- Job: stands between the two hub plates of a survey drone above a landing leg, and brings the leg's moment into both plates.
- Datum: hub centre, y outward, z = 0 on top of the lower plate. The upper plate's underside is at z = 34.
- The leg bracket, under the lower plate, is held by M3 screws at (±6, 62) and (±11.5, 99) that reach 7.5 mm above z = 0. The upper plate has M3 holes at (±11.5, 99).
- Battery leads, two of 8 mm and several thin ones, enter from the hub centre between z = 8 and 30. They leave upward through a 21 x 20 mm window centred at y = 84.5, whose grommet hangs 1 mm below the plate and ends at y = 95.7.
- Room: y from 57.5; x within ±13 up to y = 92, and ±15.5 from y = 97.
- Load: 55 N m about the fore-and-aft axis in a hard landing.
- 40 a year, used outdoors.

The block has to be a stiff link between two plates and a duct for thick leads at the same time. I mill it from 7075-T6 as an open trough: a 23 mm wide body with an 18 mm channel, which takes the two 8 mm leads side by side and leaves 2.5 mm walls. The channel is open at the top and toward the hub, so one cutter reaches it from above.

The floor is 8 mm thick, enough thread for the inner screws' 7.5 mm. The two screw rows lie 37 mm apart, so 55 N m pulls with 55 / 0.037 = 1,490 N on a row, or 745 N per screw.

At the outer end the body widens to a 29 mm bar that carries the M3 threads at x = ±11.5, tapped from both ends. Only this bar touches the upper plate. The rest stands 1.5 mm lower, which clears the grommet.

CAD program (OpenSCAD, mm):

```openscad
// Leg block. The leg bracket is screwed to it through the lower plate, and its bar to the upper plate.

$fn = 96;

eps = 0.01;
SIDES = [1, -1];
HUB_UP = 16;
HUB_DOWN = 18;
HUB_GAP = HUB_UP + HUB_DOWN;
POST_THREAD_L = 9;
SIDE_POST = [11.5, 99];
LEG_Y = 93.5;
// a block between the plates takes each leg's moment
BLOCK_IN = 57.5;
BLOCK_W = 23;
BLOCK_FLOOR = 8;
BLOCK_BAR = [29, 6];
BLOCK_RELIEF = 1.5;
// the leads' way through the block
CHANNEL_W = 18;
CHANNEL_END = 95;
FLANGE_SCREW = [6, 62];

// Points of an arc of radius r that rounds corner p between its neighbours a and b.
function corner_arc(a, p, b, r) =
    let (
        u = (a - p) / norm(a - p),
        v = (b - p) / norm(b - p),
        h = acos(u * v) / 2,
        c = p + (u + v) / norm(u + v) * r / sin(h),
        start = p + u * r / tan(h) - c,
        a0 = atan2(start.y, start.x),
        turn = (180 - 2 * h) * sign(cross(p - a, b - p)),
        n = ceil($fn * abs(turn) / 360)
    )
    [for (i = [0:n]) c + r * [cos(a0 + turn * i / n), sin(a0 + turn * i / n)]];

function xy(c) = [c.x, c.y];

// A face through corners [x, y, radius].
module outline(corners) {
    n = len(corners);
    polygon([
        for (i = [0:n - 1])
            each corner_arc(xy(corners[(i + n - 1) % n]), xy(corners[i]),
                            xy(corners[(i + 1) % n]), corners[i].z)
    ]);
}

module leg_block_plan() {
    w = BLOCK_BAR[0];
    t = BLOCK_BAR[1];
    y = SIDE_POST.y;
    half = [
        [BLOCK_W / 2, BLOCK_IN, 1],
        [BLOCK_W / 2, y - 7, 5],
        [w / 2, y - 2, 2],
        [w / 2, y + t / 2, 2]
    ];
    outline(concat(half, [for (i = [len(half) - 1:-1:0]) [-half[i].x, half[i].y, half[i].z]]));
}

// Runs out through the block's inner end.
module channel_plan() {
    outline([
        [CHANNEL_W / 2, BLOCK_IN - 6, 5],
        [CHANNEL_W / 2, CHANNEL_END, 5],
        [-CHANNEL_W / 2, CHANNEL_END, 5],
        [-CHANNEL_W / 2, BLOCK_IN - 6, 5]
    ]);
}

// Threaded hole down from z = 0.
module post_hole() {
    translate([0, 0, -POST_THREAD_L])
        cylinder(r = 1.5, h = POST_THREAD_L + eps);
    translate([0, 0, -POST_THREAD_L - 3])
        cylinder(r = 1.25, h = POST_THREAD_L + 3 + eps);
}

difference() {
    linear_extrude(HUB_GAP) leg_block_plan();

    translate([0, 0, BLOCK_FLOOR])
        linear_extrude(HUB_GAP) channel_plan();

    // room for the grommet
    translate([-BLOCK_W, SIDE_POST.y - BLOCK_BAR[1] / 2 - LEG_Y, HUB_GAP - BLOCK_RELIEF])
        cube([2 * BLOCK_W, LEG_Y, BLOCK_RELIEF + eps]);

    for (s = SIDES) {
        translate([s * FLANGE_SCREW.x, FLANGE_SCREW.y, -eps])
            cylinder(r = 1.5, h = BLOCK_FLOOR + 2 * eps);

        translate([s * SIDE_POST.x, SIDE_POST.y, HUB_GAP])
            post_hole();
        translate([s * SIDE_POST.x, SIDE_POST.y, 0])
            rotate([180, 0, 0]) post_hole();
    }
}
```
